A rock breaker stands on two steel channels laid on edge, 250 mm high with 90 mm flanges and 15 mm walls, open to the outside. At each of ten places an M24 bolt holds the machine to the upper flange and an anchor in line with it holds the lower one, both 40 mm from the web's inner face and 220 mm from the next pair, and this part must carry a pull of up to 40 kN from flange to flange. A socket needs 30 mm of clear radius round each bolt, the part may not pass the flanges' edges, and 400 are needed a year for outdoor use under constant shock.

The flange alone is too weak. A pull of 40 kN at 40 mm from the web bends a 100 mm strip of 15 mm flange to 40,000 × 40 / 3,750 = 427 MPa, above the yield of S355. A flat rib beside each bolt gives the flange a second support, and takes about half of the pull across to the other flange.

It is cut from 15 mm S355 plate, welded in and painted. At 219.6 mm high it drops between the flanges with 0.2 mm at each end, and at 75 mm deep it ends flush with their edges. Two corners are clipped by 10 mm where the web meets the flanges, so that the welds do not run into each other there. That leaves 65 mm on each flange: 40,000 / (65 × 15) = 41 MPa, even with the whole pull. Standing with its middle 42 mm from the bolt, its face is 34.5 mm away, outside the socket.

The flange still bends over that distance, and this is the joint's highest stress. Taken as two strips, 65 mm wide to the rib and 100 mm wide to the web, it gives each about 20 kN: 20,000 × 34.5 / (65 × 15² / 6) = 283 MPa beside the rib and 20,000 × 40 / 3,750 = 213 MPa at the web. Both are below the 355 MPa yield, but under constant shock the rib's welds to the flanges are the place to look for cracks.

CAD program (OpenSCAD, mm):

```openscad
// Runner rib.

$fn = 96;

weld_gap = 0.2;
pedestal_h = 250;
runner_leg = 90;
runner_t = 15;

half = pedestal_h / 2 - runner_t - weld_gap;
leg = runner_leg - runner_t;
corner = 10;

linear_extrude(runner_t)
    polygon([
        [0, corner - half],
        [corner, -half],
        [leg, -half],
        [leg, half],
        [corner, half],
        [0, half - corner]
    ]);
```
